In a screw jack the nut turns and a 10 mm screw slides through it. This part carries the nut in its bearings. Datum: front face of the fixed thrust ring, positive toward the nut, in mm.

- Thrust ring, 15.5 bore, from 0 to 5. A needle cage of 15 x 28 x 2 lies against each face and has no washers of its own.
- A lock nut, M14 x 0.75 and 4 thick, holds the front cage. It must seat hard and still leave the needles free.
- Drawn cup needle bearing without inner ring, 30 x 37 x 12, from 9 to 21.
- Up to 8 the surrounding bore is 28.3.
- Roller nut: front face at 9.5, M22 x 1 thread from 12 to 17.5, then a 24 ground pilot; its flats for the pulley begin at 23.5.
- Thrust: 5.3 kN peak, both ways; up to about 4,600 rpm.
- 60 a year.

Needles run directly on this part, so it must be hard there: 16MnCr5, turned, case-hardened, then ground on races and pilot in one holding, so that they run true to each other. Both threads and the 10.5 mm bore are masked against carburising: the wall under the lock nut's thread is only 1.25 mm, and hardened from both sides it would be brittle right through.

A 27.5 mm collar is the rear cage's race. In front of it the 14.95 mm journal is 9.1 mm long, which is ring and cages plus 0.1 mm. The lock nut seats on the journal's end, so it can be tightened fully without pinching the needles.

Behind the collar the sleeve grows to 29.99 mm as the radial needles' inner race. It is hollow: the roller nut screws in, is centred by its pilot and seats on the floor. That puts the nut inside its own bearing and keeps the jack short.

The 10.5 mm bore clears the screw. The thinnest section is under the lock nut's thread, 13 mm over 10.5: 5300 / 46 = 115 MPa.

The part in CadQuery (millimetres):

```python
"""Nut sleeve. Its cup is the race of the radial needles, and the cup's floor that of the rear cage.

The brief's datum, the thrust ring's front face, lies at Z = -47.5; Z runs toward the nut.
"""

import cadquery as cq

LEAD_IN = 0.3
SENSOR_BACK = -39.5  # where the surrounding 28.3 bore ends
THRUST_CAGE = (15, 28, 2)  # AXK 1528, one for push and one for pull, 11.3 kN dynamic
THRUST_RING = (15.5, 30, 5)  # between the cages; it stands still
THRUST_PLAY = 0.1  # the sleeve's journal is so much longer than ring and cages, so that the seated lock nut never pinches the needles
RING_Z = -47.5
RING_BACK = RING_Z + THRUST_RING[2]
FRONT_RACE_Z, REAR_RACE_Z = RING_Z - THRUST_CAGE[2] - THRUST_PLAY, RING_BACK + THRUST_CAGE[2]  # the faces of lock nut and sleeve
FINE_RELIEF = 1.2
LOCK_THREAD = 14
LOCK_NUT_D = 27.5
LOCK_NUT_T = 4
NEEDLE_BEARING = (30, 37, 12)
SLEEVE_D, SLEEVE_BORE = NEEDLE_BEARING[0] - 0.01, 10.5  # h5; its cup holds the nut
NUT_D = 24
NUT_THREAD = 22
NUT_FRONT = -38
NUT_THREAD_Z, NUT_PILOT_Z, NUT_Z, NUT_PILOT_PLAY = -35.5, -30, -24, 0.02  # where thread, pilot and flats begin


def corners(*points):
    """A sketch through corners (x, y), or (x, y, radius) where they are rounded."""
    outline = [p[:2] for p in points]
    sketch = cq.Sketch().polygon(outline + outline[:1])
    for p in points:
        if len(p) > 2:
            sketch = sketch.vertices(cq.selectors.NearestToPointSelector((p[0], p[1], 0))).fillet(p[2]).reset()
    return sketch


def spin(profile):
    """Revolves a profile of (radius, z) about Z."""
    return cq.Workplane("XZ").placeSketch(corners(*profile)).revolve(360, (0, 0, 0), (0, 1, 0))


JOURNAL_R, RACE_R = (THRUST_CAGE[0] - 0.05) / 2, LOCK_NUT_D / 2
LOCK_Z, LOCK_ROOT_R, PILOT_R = FRONT_RACE_Z - LOCK_NUT_T, LOCK_THREAD / 2 - 0.5, (NUT_D + NUT_PILOT_PLAY) / 2
SLEEVE_RELIEF = (FRONT_RACE_Z - FINE_RELIEF, FRONT_RACE_Z)  # run-out of the M14 x 0.75 thread
CUP_THREAD, CUP_CORE_R = (NUT_THREAD_Z - 1, NUT_PILOT_Z - 0.5), NUT_THREAD / 2 - 0.5  # the M22 x 1 thread runs out above the cup's floor, on which the nut seats
SLEEVE_PROFILE = [(SLEEVE_BORE / 2, LOCK_Z), (LOCK_ROOT_R, LOCK_Z), (LOCK_THREAD / 2, LOCK_Z + 0.5), (LOCK_THREAD / 2, SLEEVE_RELIEF[0]), (LOCK_ROOT_R, SLEEVE_RELIEF[0]), (LOCK_ROOT_R, FRONT_RACE_Z), (JOURNAL_R, FRONT_RACE_Z),
                  (JOURNAL_R, REAR_RACE_Z, 0.4), (RACE_R, REAR_RACE_Z), (RACE_R, SENSOR_BACK + 0.5), (SLEEVE_D / 2 - 0.4, SENSOR_BACK + 0.5), (SLEEVE_D / 2, SENSOR_BACK + 0.9), (SLEEVE_D / 2, NUT_Z - 1), (SLEEVE_D / 2 - 0.4, NUT_Z),
                  (PILOT_R + LEAD_IN, NUT_Z), (PILOT_R, NUT_Z - LEAD_IN), (PILOT_R, CUP_THREAD[1]), (NUT_THREAD / 2, CUP_THREAD[1]), (NUT_THREAD / 2, CUP_THREAD[0]), (CUP_CORE_R, CUP_THREAD[0]),
                  (CUP_CORE_R, NUT_FRONT, 0.6), (SLEEVE_BORE / 2, NUT_FRONT)]

result = spin(SLEEVE_PROFILE)
```
